On a palletizing robot's turntable, this piece holds the fixed end of a rod that keeps the gripper level.

Datum: top of a machined ledge, on its centreline; x forward.
- Ledge: 55 mm wide, from x −82 to +98, with M20 threads at x −58 and +76 and holes for 16 mm dowels at −20 and +38.
- Rod pin: 50 mm across, horizontal and square to x, at x −24, 565 mm up. It is gripped from 8.5 mm inboard of the centreline to 37.5 mm outboard. Its head, outboard, takes four M6 on a 68 mm circle.
- The rod's eye, 104 mm across, comes within 11.5 mm of the centreline on the inboard side. The rod points anywhere from level forward to 45° up and back.
- Rod force: 12 kN either way, worst at 45° back.
- A motor stands 37 mm inboard, up to 262 mm above the ledge.
- 300 a year.

At 45° back the rod's 12 kN passes 376 mm from the middle of the foot and bends it by 4.5 kN m. The two screws are 134 mm apart, so one sees 34 kN, and 4 kN more from the upward pull, well under the 150 kN to which an M20 can be drawn. The dowels place the foot.

I cast the post in ductile iron: foot, stem and pin boss come in one piece, and the load reverses with every cycle. The foot is 180 mm long and 50 thick. The stem is 82 mm wide in the plane of the load and about 33 thick, with a rib on its inboard side. Just above the foot it sees 4.1 kN m, or about 100 MPa.

The rib ends 105 mm below the pin, clear of the rod's eye. The boss starts 3 mm from that eye. Pin bore, foot and screw-head seats are cut in one set-up, which keeps the pin parallel to the ledge.

The model, in CadQuery:

```python
"""Levelling post. x runs forward, y up and z outboard; the top of the ledge is at y = 580, and its centreline at z = 277.5."""

from math import cos, radians, sin, tan
import cadquery as cq

SHOULDER_X, SHOULDER_H = 400, 900
REAR_CORNER, REAR_CORNER_ANGLE = 490, 150
CHEEK_IN = 250
CHEEK_OUT = 305
CORNER_BOSS = (269, 315)
DRAFT, STOCK, LEAD_IN = 1.5, 3, 0.5
EYE_R = 52
LINK_EYE_R = 62
EYE_SEAL = (50, 62, 7)
PIN_PCD = 68
PITCH = {6: 1}
CLEAR = {6: 6.6, 20: 22}


def polar(r, angle, centre=(0, 0)):
    return centre[0] + r * cos(radians(angle)), centre[1] + r * sin(radians(angle))


def ring_of(pcd, count, start=0):
    return [polar(pcd / 2, start + 360 * k / count) for k in range(count)]


def outline(plane, corners):
    """A closed wire through corners (x, y, radius)."""
    wire = plane
    for k, (x, y, *radius) in enumerate(corners):
        p, r = cq.Vector(x, y), radius[0] if radius else 0
        a = (cq.Vector(*corners[k - 1][:2]) - p).normalized()
        b = (cq.Vector(*corners[(k + 1) % len(corners)][:2]) - p).normalized()
        half = a.getAngle(b) / 2
        start, end = p + a * (r / tan(half)), p + b * (r / tan(half))
        wire = wire.lineTo(start.x, start.y) if k else wire.moveTo(start.x, start.y)
        if r:
            top = p + (a + b).normalized() * (r / sin(half) - r)
            wire = wire.threePointArc((top.x, top.y), (end.x, end.y))
    return wire.close()


def rect(x0, y0, x1, y1, r=0):
    return [(x0, y0, r), (x1, y0, r), (x1, y1, r), (x0, y1, r)]


def turned(profile, at):
    """A solid of revolution about the vertical through a point, through corners (r, z, radius)."""
    return outline(cq.Workplane("XZ", origin=at), profile).revolve(360, (0, 0), (0, 1))


def drafted(corners, z0, z1, edge):
    """The outline at z0, drawn to z1 with draft; the edge there is rounded."""
    solid = outline(cq.Workplane(origin=(0, 0, z0)), corners).extrude(z1 - z0, taper=DRAFT)
    return solid.faces(">Z" if z1 > z0 else "<Z").edges().fillet(edge)


def slab(corners, z0, parting, z1, edge):
    return drafted(corners, parting, z1, edge).union(drafted(corners, parting, z0, edge))


def boss(at, r, z0, parting, z1, edge=4):
    """A round boss, widest at the parting."""
    lean = tan(radians(DRAFT))
    return turned([(0, z0), (r - (parting - z0) * lean, z0, edge), (r, parting), (r - (z1 - parting) * lean, z1, edge), (0, z1)], (*at, 0))


def cast_hole(at, d, z0, parting, z1):
    """A hole that the sand forms from both sides; d at its wider mouth."""
    lean = tan(radians(2))
    r = d / 2 - max(parting - z0, z1 - parting) * lean
    return turned([(0, z0 - 1), (r + (parting - z0) * lean, z0 - 1), (r, parting), (r + (z1 - parting) * lean, z1 + 1), (0, z1 + 1)], (*at, 0))


SHOULDER = (SHOULDER_X, SHOULDER_H)
POST_AT = polar(REAR_CORNER, REAR_CORNER_ANGLE, SHOULDER)
CHEEK_REAR = -82
LEDGE, LEDGE_END, POST_FOOT, POST_SCREWS, POST_DOWELS, POST_DOWEL = 580, 98, 50, [(-58, 0), (76, 0)], [(-20, 0), (38, 0)], (16, 40)
LEDGE_CENTRE = (0, LEDGE, (CHEEK_IN + CHEEK_OUT) / 2)
POST_SIDES, FOOT_LOW, FOOT_HIGH = (-32, 50), LEDGE - STOCK, LEDGE + POST_FOOT + STOCK
POST = [(POST_SIDES[0], FOOT_HIGH - 1, 12), (-60, FOOT_HIGH - 1, 6), (-60, LEDGE + 10, 6), (78, LEDGE + 10, 6), (78, FOOT_HIGH - 1, 6), (POST_SIDES[1], FOOT_HIGH - 1, 12),
        (POST_SIDES[1], 910, 60), (92, 1010, 60), (22, 1150, 10), (-72, 1150, 10), (POST_SIDES[0], 840, 200)]
POST_RIB = [(-12, LEDGE + 20, 8), (30, LEDGE + 20, 8), (22, 1040, 8), (-2, 1040, 8)]
POST_PARTING, HEAD_SEATS = CORNER_BOSS[0] + 8, [(CHEEK_REAR - 20, POST_SIDES[0] - 1), (POST_SIDES[1] + 1, LEDGE_END + 20)]
POST_TOOLING = [(9, y) for y in (604, 810, 1020)]

# The casting
levels = CORNER_BOSS[0], POST_PARTING, CORNER_BOSS[1] + STOCK
post = (
    slab(POST, CORNER_BOSS[0] + 2, POST_PARTING, CHEEK_OUT - 1, 4)
    .union(slab(rect(CHEEK_REAR, FOOT_LOW, LEDGE_END, FOOT_HIGH, 5), CHEEK_IN, POST_PARTING, CHEEK_OUT, 2))
    .union(drafted(POST_RIB, POST_PARTING, CHEEK_IN, 4))
    .union(boss(POST_AT, EYE_R, *levels))
    .cut(cast_hole(POST_AT, 45, *levels))
)

# The cast lead-in at the far end of the through bore; the tool stops in it.
pin_face = (*POST_AT, CORNER_BOSS[1])
bore_r, bore_depth = EYE_SEAL[0] / 2, CORNER_BOSS[1] - CORNER_BOSS[0] - 1
post = post.cut(turned([(0, 5 - bore_depth), (bore_r - 4, 5 - bore_depth), (bore_r + 3, -2 - bore_depth), (0, -2 - bore_depth)], pin_face))

# The foot's face and the seats of its screw heads
post = post.cut(cq.Workplane(origin=(0, LEDGE - 50, LEDGE_CENTRE[2])).box(400, 100, 200))
for x0, x1 in HEAD_SEATS:
    head_seat = rect(x0, LEDGE + POST_FOOT, x1, LEDGE + POST_FOOT + 24, 10)
    post = post.cut(outline(cq.Workplane(origin=(0, 0, CHEEK_IN)), head_seat).extrude(CHEEK_OUT - CHEEK_IN))

# Rod pin: face and bore, then tapped holes
face_r = LINK_EYE_R + 3
post = post.cut(turned([(0, STOCK + 2), (face_r, STOCK + 2), (face_r, 0), (bore_r + LEAD_IN, 0), (bore_r, -LEAD_IN), (bore_r, -bore_depth), (0, -bore_depth)], pin_face))

size, depth = 6, 14
core, floor = (size - PITCH[size]) / 2, depth + 3 * PITCH[size]
tap = turned([(0, 0.5), (size / 2, 0.5), (size / 2, -depth), (core, -depth), (core, -floor), (0, -floor - core * tan(radians(20)))], pin_face)
for x, y in ring_of(PIN_PCD, 4, 45):
    post = post.cut(tap.translate((x, y, 0)))

# Foot: screws and dowels
foot = cq.Workplane("XZ", origin=LEDGE_CENTRE)
post = post.cut(foot.pushPoints(POST_SCREWS).circle(CLEAR[20] / 2).extrude(-(POST_FOOT + 1)))
post = post.cut(foot.pushPoints(POST_DOWELS).circle(POST_DOWEL[0] / 2).extrude(-(POST_DOWEL[1] / 2 + 2)))

# Holes through which the casting is screwed to the machine's table
post = post.cut(
    cq.Workplane(origin=(0, 0, CHEEK_OUT))
    .pushPoints(POST_TOOLING)
    .circle(CLEAR[6] / 2)
    .extrude(-(CHEEK_OUT - CHEEK_IN + 1))
)

result = post
```
